- Upper front cover over the circuit board and its leads on a window-cleaning robot. It sheds drips and comes off for service.
- Datum: front face of an upright bulkhead, at the height of the slide's axis.
- Bulkhead: 360 mm wide between end caps. Its top shelf lies at 25 mm below the axis and runs backward, with M3 nuts 12 mm behind the face at ±50 and ±150 mm from the middle.
- A lower cover meets it about 45 mm in front and 100 to 112 mm below the axis. The two are joined there for good and come off together. The lower cover's rivet holes lie at ±57 and ±170 mm from the middle, 105 mm below the axis.
- Board leads stand 30 mm in front of the face, from 59 mm below the axis downward.
- Room ends 75 mm in front of the face, but near the middle supply hoses hang from about 49 mm in front.
- Outdoors, splashed; no load but handling. Weight counts. 5 a year.

Five covers a year rule out a mould, so this is one laser-cut sheet of 1 mm aluminium, creased at both edges, rolled and painted.

A flat brim lies on the shelf and takes four M3 screws from above. From there the sheet falls at 30°, so drips run forward, and then turns down in one roll of 83 mm inside radius. The roll uses nearly all of the two 50 mm flanks, which stiffens the thin sheet. At 59 mm below the axis it still leaves about 3 mm in front of the leads.

At 100 mm below the axis the sheet kicks forward by 12° into a lip 11.5 mm long. Water drops off there, and four 3 mm rivets join the lower cover to it. The shell is 359.4 mm wide, which leaves 0.3 mm to each end cap.

The model, in build123d:

```python
"""Hood shell."""

import math
from build123d import *

BLOCK_X = 155
BLOCK_T = 25
BLOCK_H = 50
SKIN = 1
HOOD_X = BLOCK_X + BLOCK_T
CROWN = 43
CROWN_R = 83
CROWN_SLOPE = 30
KICK_Z = -100
KICK = 12
LIP = 11.5
BRIM = 20
COVER_SCREW_X = (-170, -57, 57, 170)
BRIM_SCREW_X = (-150, -50, 50, 150)
BRIM_SCREW_Y = 12
LIP_RIVET = 5.5
RIVET_HOLE = 3.1
CLEAR = {2: 2.4, 3: 3.4, 4: 4.5, 5: 5.5, 6: 6.6, 8: 8.4}
DOWN = (Align.CENTER, Align.CENTER, Align.MAX)
Z = Vector(0, 0, 1)
SIDES = (1, -1)
LIP_WAY = Vector(-math.sin(math.radians(KICK)), -math.cos(math.radians(KICK)))
LIP_IN = Vector(-LIP_WAY.Y, LIP_WAY.X)
SHOULDER = Vector(1, -BLOCK_H / 2 + SKIN / 2)
BROW = Vector(-CROWN, SHOULDER.Y - (CROWN + SHOULDER.X) * math.tan(math.radians(CROWN_SLOPE)))
CREASE = Vector(-CROWN, KICK_Z)
LIP_SEAT = CREASE - LIP_IN * SKIN / 2 + LIP_WAY * LIP_RIVET


def on(origin, z_dir=Z, x_dir=None):
    """A place: its origin, the way its z points and, where it matters, its x."""
    return Location(Plane(origin=origin, z_dir=z_dir, x_dir=x_dir))


def bore(d, depth, lead_in=0):
    """A hole down from each present location, with its lead-in."""
    Cylinder(d / 2, depth, align=DOWN, mode=Mode.SUBTRACT)
    if lead_in:
        Cone(d / 2, d / 2 + lead_in, lead_in, align=DOWN, mode=Mode.SUBTRACT)


def outline(*corners):
    """A face through corners (u, v) or (u, v, radius)."""
    with BuildSketch() as shape:
        Polygon(*[c[:2] for c in corners], align=None)
        for u, v, radius in (c for c in corners if len(c) > 2):
            fillet(shape.vertices().sort_by_distance((u, v, 0))[0], radius)
    return shape.sketch


def fold(t, *corners):
    """The section of a bent sheet along its middle line: two ends (u, v), and (u, v, inner radius) at each bend."""
    points = [Vector(c[:2]) for c in corners]
    ways = [(b - a).normalized() for a, b in zip(points, points[1:])]
    sides = []
    for side in SIDES:
        line = []
        for corner, point, a, b in zip(corners, points, [ways[0], *ways], [*ways, ways[-1]]):
            spot = point + Z.cross(a + b) * (side * t / 2 / (1 + a.dot(b)))
            line.append((spot.X, spot.Y, *[r + t * (side * a.cross(b).Z < 0) for r in corner[2:]]))
        sides.append(line)
    return outline(*sides[1], *sides[0][::-1])


LIP_RIVETS = [on((x, LIP_SEAT.X, LIP_SEAT.Y), (0, -LIP_IN.X, -LIP_IN.Y)) for x in COVER_SCREW_X]
COVER_X = HOOD_X - 0.3

tip = CREASE + LIP_WAY * LIP
section = fold(SKIN, (BRIM, SHOULDER.Y), (SHOULDER.X, SHOULDER.Y, 2 * SKIN), (BROW.X, BROW.Y, CROWN_R), (CREASE.X, CREASE.Y, 2 * SKIN), (tip.X, tip.Y))
with BuildPart() as shell:
    extrude(Plane.YZ * section, COVER_X, both=True)
    with Locations(*[(x, BRIM_SCREW_Y, SHOULDER.Y + SKIN / 2) for x in BRIM_SCREW_X]):
        bore(CLEAR[3], SKIN)
    with Locations(*LIP_RIVETS):
        bore(RIVET_HOLE, 2 * SKIN)

result = shell.part
```
